Three of these hold an electromagnetic brake's magnet at an exact distance from a fixed plate. The distance must be adjustable, because the friction linings wear by up to 1.5 mm.

All heights are from the fixed plate. An armature 4.5 mm thick lies at 6 to 10.5 mm and moves 0.2 mm; it slides on this part in slots 7.3 mm wide, and pushes it sideways with about 20 N. The magnet's face stands at 10.7 mm when new. It has M7 x 0.75 threads, 10 mm deep, 36 mm from the brake's axis. An M4 screw runs through magnet, spacer and plate with 3 kN of preload. A rotor 61 mm across spins about the brake's axis, beside the spacer's foot. 1,500 a year.

The spacer has to be a screw, a guide and a tube at once. I turn it from 8 mm hexagon bar, so the head needs no milling. Its corners pass the rotor by 0.9 mm.

The head is 4 mm high. When the linings have worn by 1.5 mm, the armature still clears it by 0.5 mm. Above it comes a plain 7 mm shank for the armature, and from 9.2 mm an M7 x 0.75 thread up to 18 mm. The thread begins 1.5 mm below the magnet's face, which is the adjustment needed for wear. The price is that the armature slides partly on thread. In the magnet 7.3 mm are engaged when new.

The 4.3 mm bore lets the M4 through. That leaves about 14.5 mm² at the thread's root: 3,000 / 14.5 = 207 MPa, about half the yield of drawn 11SMnPb30. Do not tighten the M4 much further.

The model, in CadQuery:

```python
"""Sleeve bolt."""

import math

import cadquery as cq

EDGE = 0.5  # lead-in chamfer
SLEEVE_THREAD = 7
SLEEVE_AF = 8
SLEEVE_HEAD = 4
SLEEVE_L = 18
HEAD_D, HEAD_EDGE = 9.4, 0.3  # turned head, before the hexagon is cut
BORE = 4.3

# The half section of the turned piece, on the XZ plane.
bolt = (
    cq.Workplane("XZ")
    .polyline(
        [
            (BORE / 2, 0),
            (HEAD_D / 2 - HEAD_EDGE, 0),
            (HEAD_D / 2, HEAD_EDGE),
            (HEAD_D / 2, SLEEVE_HEAD - HEAD_EDGE),
            (HEAD_D / 2 - HEAD_EDGE, SLEEVE_HEAD),
            (SLEEVE_THREAD / 2, SLEEVE_HEAD),
            (SLEEVE_THREAD / 2, SLEEVE_L - EDGE),
            (SLEEVE_THREAD / 2 - EDGE, SLEEVE_L),
            (BORE / 2, SLEEVE_L),
        ]
    )
    .close()
    .revolve(360, (0, 0, 0), (0, 1, 0))
)

# Hexagon with corners on the X axis and flats across Y.
corner = SLEEVE_AF / math.sqrt(3)
hexagon = (
    cq.Workplane("XY")
    .polyline(
        [
            (corner, 0),
            (corner / 2, SLEEVE_AF / 2),
            (-corner / 2, SLEEVE_AF / 2),
            (-corner, 0),
            (-corner / 2, -SLEEVE_AF / 2),
            (corner / 2, -SLEEVE_AF / 2),
        ]
    )
    .close()
    .extrude(SLEEVE_L)
)

result = bolt.intersect(hexagon)
```
